This is the right outer wall of a tissue processor's cabinet, 700 mm wide overall; distances are from the cabinet's middle and heights from the floor. It stands on the plinth at 66 mm and carries up to 650 N, half the machine's empty weight. The plinth's top is flat only as far as 346 mm out, where its edge rounds off, and 271 mm behind the middle. An inner wall, 333 to 335 mm out, stands on it too and is welded to this one; it ends 273 mm in front of the middle, and the gap outside it must be closed. The rear panel lies against a plane 275 mm behind, with M4 screws 337 mm out at heights of 110, 562 and 1,014 mm. Through that opening slides an electronics chassis 644 mm wide. The top cover's underside is flat along its side at 1,058 mm as far as 38 mm behind the middle, with M4 screws 336 mm out, 245 mm in front and 15 mm behind; its skirt's lower edge hangs 352 mm out. Solvent vapour is present. Build 400 a year.

A large flat wall with fixing faces on three edges suits one laser-cut and folded sheet, made in our own shop. It is 2 mm DC01 steel, powder-coated against vapour and drips. The wall itself comes over the plinth's rounded edge and the rear flange behind its end, so only 13 mm of the front flange bears. Even if that took the whole load, the stress would be slight, 650 N / (13 x 2 mm) = 25 MPa against a yield of at least 140 MPa, so the flanges are there mainly for fixing and to keep the sheet flat.

- The front flange is 17 mm wide. It reaches the inner wall's face and covers both its edge and the gap.
- The rear flange is 23 mm wide and holds three clinched M4 nuts. Its edge is 327 mm out, which leaves the chassis 5 mm on this side.
- The top flange is 24 mm wide, with two nuts for the cover. It stops 30 mm behind the middle, before the cover starts to rise, and starts 10 mm behind the front face so that the two bends do not meet.

The outer face, 350 mm out, leaves 2 mm inside the lower edge of the cover's skirt.

The part in OpenSCAD (millimetres):

```openscad
// Right side panel.

$fn = 96;
eps = 0.01;

THICK = 2;
BURR = 0.1; // half of this is left free under the top cover
CLINCH_HOLE = 5.4;
FRONT = -275;
BACK = 275;
SIDE = 350;
LINER = 333;
BASE = 66;
DECK = 672;
TOP = 1062;
REAR_HOLES = [for (z = [110, 562, 1014]) [-337, z]];
COVER_WALL = 4;
COVER_HOLES = [for (x = [-245, 15]) [x, -336]];
PANEL_TOP = TOP - COVER_WALL - BURR / 2;

function way(p, q) = (q - p) / norm(q - p);
function left(v) = [-v[1], v[0]];

// The line that runs d to the left of the points, its square left-hand bends rounded about centres r inside the corners.
function inset(points, d, r) =
    let (n = len(points) - 1)
    [
        points[0] + d * left(way(points[0], points[1])),
        for (i = [1 : n - 1])
            let (
                a = way(points[i - 1], points[i]),
                b = way(points[i], points[i + 1]),
                centre = points[i] + r * (b - a)
            )
            for (k = [0 : $fn / 4])
                let (angle = 360 * k / $fn)
                centre + (r - d) * (sin(angle) * a - cos(angle) * b),
        points[n] + d * left(way(points[n - 1], points[n]))
    ];

// Section of a sheet folded along the points, its metal on their left, with inside radius t.
module fold(t, points) {
    face = inset(points, 0, 2 * t);
    back = inset(points, t, 2 * t);
    polygon(concat(face, [for (i = [len(back) - 1 : -1 : 0]) back[i]]));
}

difference() {
    union() {
        translate([0, 0, BASE])
            linear_extrude(PANEL_TOP - 6 - BASE)
                fold(THICK, [[FRONT, -LINER], [FRONT, -SIDE], [BACK, -SIDE], [BACK, -327]]);

        translate([FRONT + 10, 0, 0])
            rotate([90, 0, 90])
                linear_extrude(30 - (FRONT + 10))
                    fold(THICK, [[-326, PANEL_TOP], [-SIDE, PANEL_TOP], [-SIDE, DECK]]);
    }

    for (p = REAR_HOLES)
        translate([BACK - THICK - eps, p[0], p[1]])
            rotate([90, 0, 90])
                cylinder(d = CLINCH_HOLE, h = THICK + 2 * eps);

    for (p = COVER_HOLES)
        translate([p[0], p[1], PANEL_TOP - THICK - eps])
            cylinder(d = CLINCH_HOLE, h = THICK + 2 * eps);
}
```
